We need a one-way flap for the suction slot of a pool cleaning robot. Water drawn up through the slot must lift it freely to about 60°. When the pump stops it must fall shut and hold the dirt in.

Take the middle of a row of three screw bosses as datum, on their top face. The bosses stand 40 mm apart. The slot lies beside the row, from 7 to 27 mm away, and is 96 mm long with 6 mm corners; a flat rim 2 mm wide surrounds it, level with the bosses. A clamp strip presses on the flap from 4.3 mm behind the row to 6 mm in front, and passes through it with three 5.4 mm spigots, 1.25 mm long.

About 50 L/min flows through each slot. When the robot is lifted out, some 50 mm of water stands on the shut flap. The water is chlorinated. We use 60,000 a year.

The flap has to bend thousands of times in chlorinated water and still lie flat, so it is silicone, pressed in a flat two-plate mould. No separate hinge is needed.

The sheet is 1.5 mm thick, so the strip's 1.25 mm gap squeezes it by 0.25 mm. It measures 35.3 x 103 mm and laps the slot by 4 mm at the free edge and 3.5 mm at the ends. The free corners have a 12 mm radius, which still covers the slot's 6 mm corners.

Standing water loads it with 500 Pa x 20 x 96 mm, about 1 N, which would push a plain sheet down into the slot. Five ribs 2 mm high run across the slot's width, and one along the free edge ties them together. They start 5 mm past the slot's near edge, so that band stays thin and does the bending. The three holes are 5.6 mm, an easy fit on the spigots.

A band as thick as the sheet would not open to 60°. In silicone of about 2 MPa (50 Shore A), bending the 6 mm between strip and ribs that far would take 2 x (103 x 1.5³ / 12) x 1.05 / 6, about 10 N mm, while 50 L/min comes up the slot at 0.43 m/s and pushes with at most 0.36 N, 8 mm from the band's middle, or 3 N mm. So the band from 7 to 12 mm in front of the row is thinned from above to 0.6 mm. It needs 2 x (103 x 0.6³ / 12) x 1.05 / 5, about 0.8 N mm. At 60° the flap reaches only 10.8 mm over the stream from the band's middle, but the stream's 185 Pa (1000 x 0.43²) still gives 185 Pa x 96 x 10.8² / 2, about 1 N mm, so it opens that far. The thin band sags about 1 mm under the standing water.

The part in build123d (millimetres):

```python
"""Inlet flap."""

import math
from build123d import *

DRAFT, RIB_DRAFT = 1, 0.6
RIB = 1.6
BOSS = 6.6
INLET_X = 36
INLET_WIDTH = 20
INLET_LENGTH = 96
COLLAR = 2
STRIP_X = 19
STRIP_PITCH = 40
FLAP_THICK = 1.5
FLAP_BAND = 0.6  # thickness of the band that bends


def tan(degrees):
    return math.tan(math.radians(degrees))


def outline(points, radius=0, grow=0):
    """A polygon with rounded corners, grown or shrunk all round."""
    with BuildSketch() as shape:
        with BuildLine():
            Polyline(*points, close=True)
        make_face()
        if radius:
            fillet(shape.vertices(), radius)
        if grow:
            offset(amount=grow)
    return shape.sketch


def oblong(x0, x1, y0, y1, radius=0):
    return outline([(x0, y0), (x1, y0), (x1, y1), (x0, y1)], radius)


def drafted(sketch, z0, z1, draft=DRAFT, plane=Plane.XY):
    """The sketch at z0, narrowing toward z1."""
    solid = Solid.extrude_taper(sketch.face(), (0, 0, abs(z1 - z0)), draft)
    return (solid if z1 > z0 else solid.mirror(Plane.XY)).moved(plane.location * Pos(0, 0, z0))


def rib(a, b, root, tip, thick=RIB):
    """A drafted rib from a to b in plan; thick is measured at its tip."""
    half = thick / 2 + abs(tip - root) * tan(RIB_DRAFT)
    place = Pos(*a) * Rot(0, 0, math.degrees(math.atan2(b[1] - a[1], b[0] - a[0])))
    return drafted(oblong(0, math.dist(a, b), -half, half), root, tip, RIB_DRAFT).moved(place)


STRIP_SCREWS = [(STRIP_X, k * STRIP_PITCH) for k in (-1, 0, 1)]

# Its root is clamped and the rest bends up; the origin is under the middle screw
root, tip, half = -BOSS / 2 - 1, INLET_X + INLET_WIDTH / 2 + COLLAR + 2 - STRIP_X, INLET_LENGTH / 2 + COLLAR + 1.5
hinge, top = INLET_X - INLET_WIDTH / 2 - STRIP_X, FLAP_THICK
with BuildPart() as flap:
    with BuildSketch() as plan:
        add(oblong(root, tip, -half, half))
        fillet(plan.vertices().group_by(Axis.X)[-1], 12)
        with Locations(*[(0, y) for _, y in STRIP_SCREWS]):
            Circle(2.8, mode=Mode.SUBTRACT)
    extrude(amount=top)
    # Thinned from above between the slot's near edge and the ribs, so that the flow can lift it
    add(drafted(oblong(hinge, hinge + 5, -half - 1, half + 1), top, FLAP_BAND), mode=Mode.SUBTRACT)
    add([rib((hinge + 5, y), (tip - 3, y), top, top + 2) for y in range(-36, 37, 18)] + [rib((tip - 3.5, -38), (tip - 3.5, 38), top, top + 1.9)])

result = flap.part
```
